Round a mower's cutting-height knob, the user needs a dial that shows nine settings, spread evenly over 288° clockwise from the nose, and that stays readable after years of sun, rain and hosing. Seen from the knob's axis on the lid's flat seat, the knob is 67 mm across and its lower edge turns 3 mm above the seat, the seat gives room for 83.4 mm across, and the lid has two holes, 3 mm wide and 4 mm deep, 37.5 mm to the left and right; 50,000 a year.

Printed marks would wear off, so the nine ticks are moulded in: grooves 2.4 mm wide and 0.5 mm deep, 36° apart. ASA holds its colour in the sun.

The ring is 83 mm across and 2.5 mm thick. Its inner edge runs 1 mm under the knob with 0.5 mm of air, so no gap shows and nothing rubs. The ticks start 1.5 mm outside the knob, where they can be seen.

Two pins, 3.5 mm long, drop into the lid's holes and keep the ring from turning while it is glued down. The right pin is 2.8 mm thick and the left one 1.8 mm, so that the ring goes on one way only. Two like pins, opposite each other, would also let it on half a turn wrong: the fifth setting, at 144°, would then have no tick, and one would stand at 324°, which the knob never reaches. For this the lid's designer is asked to narrow the left hole from 3 mm to 2 mm, which keeps the thick pin out; until that is done the ring still goes on both ways, and none should be glued down. The outer top edge is bevelled. Apart from the pins the underside is flat, which makes a simple two-part mould.

The model, in FreeCAD:

```python
"""Scale ring."""

import math
import FreeCAD as App
import Part
from FreeCAD import Vector


def tan(degrees):
    return math.tan(math.radians(degrees))


SIDES = (-1, 1)
KNOB_TURN = 288
KNOB_R = 33.5
RING_R, RING_T, TICKS = 41.5, 2.5, 9
HEIGHT_STEPS = [KNOB_TURN * k / (TICKS - 1) for k in range(TICKS)]
RING_PINS = [(0, s * 37.5, d) for s, d in zip(SIDES, (1.8, 2.8))]  # x, y and thickness: the left one is thinner, for a 2 mm hole that keeps the other out


def section(points):
    """The half section (r, z) of a round piece."""
    corners = [Vector(r, 0, z) for r, z in points]
    return Part.Face(Part.makePolygon(corners + corners[:1]))


def pad(x0, x1, y0, y1, z0, z1, draft=1):
    """A block of that size at z0, that narrows toward z1."""
    rims = []
    for z, i in [(z0, 0), (z1, abs(z1 - z0) * tan(draft))]:
        corners = [Vector(x0 + i, y0 + i, z), Vector(x1 - i, y0 + i, z), Vector(x1 - i, y1 - i, z), Vector(x0 + i, y1 - i, z)]
        rims.append(Part.makePolygon(corners + corners[:1]))
    return Part.makeLoft(rims, True, True)


scale_ring = section([(KNOB_R - 1, 0), (RING_R, 0), (RING_R, RING_T - 0.8), (RING_R - 1, RING_T), (KNOB_R - 0.9, RING_T)]).revolve(Vector(0, 0, 0), Vector(0, 0, 1), 360)
scale_ring = scale_ring.multiFuse([Part.makeCylinder(d / 2, 3.5, Vector(x, y, -3.5)) for x, y, d in RING_PINS])
tick = pad(KNOB_R + 1.5, RING_R - 2, -1.2, 1.2, RING_T, RING_T - 0.5, 5)
scale_ring = scale_ring.cut([tick.rotated(Vector(0, 0, 0), Vector(0, 0, 1), 180 - a) for a in HEIGHT_STEPS])

result = scale_ring
Part.show(result)
```
